On a powered roller bed this part is the floor and inner wall of the chain space, 3,310 mm long, whose outer wall is a rail welded to it; from that rail's inner face and underside, nine 89 mm rollers at 396.9 mm pitch, dropped in from above, have their axes 85 mm up, two rows of 17 mm wide chain run 16.5 and 42 mm in, and a cover rests 156 mm up. Midway between the sixth and seventh rollers from the left, seen from the rail, a drive chain in the 42 mm row passes down 208 mm to either side, an M10 jack screw below is reached by a key 96.5 mm in, and a motor plate welded underneath pushes up with up to 4 kN. M10 bolts come up from the supports 75 mm in, at ±88, ±1,297 and ±1,473 mm from the middle, four closed tie tubes are welded to the wall 27 mm up, at ±198 and ±992 mm, and 40 are needed yearly.

The rail takes the rollers' load, so this part only has to enclose the chains, hold the rail upright and carry the drive. One fold in 5 mm S235 does that, with the notches and windows laser-cut beforehand.

The floor is 115 mm wide inside. That puts the wall beyond the jack screw's key hole with room for the bend. The wall is 156 mm high to carry the cover.

Each roller passes the wall in a 95 mm notch, open at the top, with 3 mm round the roller. A closed hole would mean threading every roller in endways.

Two 34 × 70 mm windows let the drive chain down with over 8 mm at each side. They lie off the middle, which makes the part handed. A 12 mm hole admits the jack's key. Six 12.5 mm holes locate M10 weld nuts, so nobody has to hold a nut among the chains. Four 6 mm holes vent the tie tubes, which are welded shut.

The model, in CadQuery:

```python
"""Right trough."""

import math
import cadquery as cq

PILOT_HOLE = {8: 10.5, 10: 12.5, 16: 18.8}  # DIN 929
BAY = 1385
POST_X = 655
PAD_T = 15
PAD_HOLES = 176
PAD_BOLT_OFF = 14
PAD_SHIM = 2
PAD_DROP = PAD_T + PAD_SHIM
SLOPE = 20
BED_X = 72
COS, SIN = math.cos(math.radians(SLOPE)), math.sin(math.radians(SLOPE))
BED_L, BED_W, FRAME_T, FRAME_R = 3320, 690, 5, 5
FRAME_L = BED_L - 2 * FRAME_T
TROUGH_S, TROUGH_H = 555, 156
RAIL_T = 15
RAIL_S = BED_W - RAIL_T
OUTER_PAD_S = (POST_X - BED_X - PAD_DROP * SIN) / COS
OUTER_BOLT_S = OUTER_PAD_S - PAD_BOLT_OFF
CHAIN_PITCH = 15.875
TOOTH_W = 9
ROLLERS = 9
ROLLER_LINKS = 25
DRIVEN = 5
ROLLER_PITCH = ROLLER_LINKS * CHAIN_PITCH
ROLLER_Y = [(k - ROLLERS // 2) * ROLLER_PITCH for k in range(ROLLERS)]
ROLLER_N = 85
NOTCH_W = 95
ROW_AT = (30, TOOTH_W / 2)  # the two rows of chain, from the rollers' outer ends
HIGH_FACE = RAIL_S - 12
ROW_S = [HIGH_FACE - row for row in ROW_AT]
DRIVE_Y = ROLLER_Y[DRIVEN] + ROLLER_PITCH / 2
CHAIN_WINDOW, CHAIN_WINDOW_Y = (34, 70), 208
TIE_Y = [k * ROLLER_PITCH for k in (-2.5, -0.5, 0.5, 2.5)]
TIE_N = 27
VENT_D = 6
GEAR_S = 575
SLIDE = (240, 210, 12)
PLATE_S = GEAR_S + SLIDE[2]
JACK_NUT = (17, 30)
JACK_HOLE = 12
JACK_S = PLATE_S - JACK_NUT[0] / 2


def pair(distance):
    return (-distance / 2, distance / 2)


PAD_BOLT_Y = [bay + y for bay in (-BAY, 0, BAY) for y in pair(PAD_HOLES)]


def make_right_trough():
    """Floor and inner wall of the chain space. The rail's inner face lies at x = 675, its underside at z = 0; y runs from the first roller to the ninth, with 0 at the middle."""
    inside = (TROUGH_S + FRAME_T, 0, FRAME_T)
    outside = (TROUGH_S, 0, 0)
    trough = (
        cq.Workplane("XZ", origin=(0, FRAME_L / 2, 0))
        .polyline([
            (TROUGH_S, 0),
            (RAIL_S, 0),
            (RAIL_S, FRAME_T),
            (TROUGH_S + FRAME_T, FRAME_T),
            (TROUGH_S + FRAME_T, TROUGH_H),
            (TROUGH_S, TROUGH_H),
        ])
        .close()
        .extrude(FRAME_L)
        .edges(cq.selectors.NearestToPointSelector(inside))
        .fillet(FRAME_R)
        .edges(cq.selectors.NearestToPointSelector(outside))
        .fillet(FRAME_R + FRAME_T)
    )
    wall = cq.Workplane("YZ", origin=(TROUGH_S, 0, 0))
    floor = cq.Workplane("XY")

    notches = (  # the rollers drop in
        wall.pushPoints([(y, ROLLER_N + NOTCH_W) for y in ROLLER_Y])
        .slot2D(3 * NOTCH_W, NOTCH_W, 90)
        .extrude(FRAME_T)
    )
    windows = (  # the drive chain goes down
        floor.pushPoints([(ROW_S[0], DRIVE_Y + y) for y in pair(2 * CHAIN_WINDOW_Y)])
        .rect(*CHAIN_WINDOW)
        .extrude(FRAME_T)
        .edges("|Z")
        .fillet(5)
    )
    jack_hole = floor.moveTo(JACK_S, DRIVE_Y).circle(JACK_HOLE / 2).extrude(FRAME_T)
    vents = (  # vents for the ties
        wall.pushPoints([(y, TIE_N) for y in TIE_Y])
        .circle(VENT_D / 2)
        .extrude(FRAME_T)
    )
    pad_holes = (
        floor.pushPoints([(OUTER_BOLT_S, y) for y in PAD_BOLT_Y])
        .circle(PILOT_HOLE[10] / 2)
        .extrude(FRAME_T)
    )
    return trough.cut(notches).cut(windows).cut(jack_hole).cut(vents).cut(pad_holes)


result = make_right_trough()
```
